Every protective earth inside our positioner's column needs its own terminal, so that loosening one never opens another. Please design the common piece they all meet on.

It lies on the inside of a steel plate 6 mm thick, on a strip left bare of paint. The plate has two M5 through threads, 100 mm apart; nothing may stick out on its far side. Measured from halfway between them, keep within 65 mm to each side and 12 mm above and below.

Three ring terminals arrive: one for 6 mm² wire with an M6 hole, 10 mm wide, and two for 2.5 mm² with M4 holes, 8 mm wide. All wires leave upward, square to the line of the M5 threads. The M6 screw is 10 mm long under its head and the M4 screws 8 mm. The motor's supply has a 16 A breaker. The air is dusty and sometimes damp. 100 a year.

A plain bar does this: 120 × 16 × 10 mm, sawn from brass and drilled. Brass conducts, takes threads well and doesn't rust under the terminals in damp air.

Two 5.5 mm holes, 100 mm apart, fix it to the plate. An M5 × 16 screw passes the 10 mm bar and enters the 6 mm plate fully, without standing out beyond it.

The three terminals have their own threads between those holes: M6 at 25 mm to one side, M4 in the middle and M4 at 25 mm to the other side. At that pitch the lugs, 8 to 10 mm wide, lie side by side with at least 16 mm between them.

The 10 mm thickness also suits the terminal screws. The M6 × 10 ends inside the bar, so it can't lift the bar off its bare contact strip. At the M6 thread, 10 × 10 = 100 mm² of brass remains, far more than the 6 mm² wire it serves.

The model, in build123d:

```python
"""Earth bar."""

from build123d import *

earth_bar_length, earth_bar_w, earth_bar_t, earth_bar_screw_pitch = 120, 16, 10, 100
earth_terminals = ((-25, 6), (0, 4), (25, 4))  # place and thread: the column's bond, the motor's earth, the socket's earth
CLEAR = {3: 3.4, 4: 4.5, 5: 5.5, 6: 6.6, 8: 9, 10: 11}
UP = (Align.CENTER, Align.CENTER, Align.MIN)
earth_bar_holes = [(side * earth_bar_screw_pitch / 2, 0) for side in (-1, 1)]

with BuildPart() as bar:
    Box(earth_bar_length, earth_bar_w, earth_bar_t, align=UP)
    with Locations(*earth_bar_holes):
        Hole(CLEAR[5] / 2)
    for x, d in earth_terminals:
        with Locations((x, 0)):
            Hole(d / 2)  # tapped

result = bar.part
```
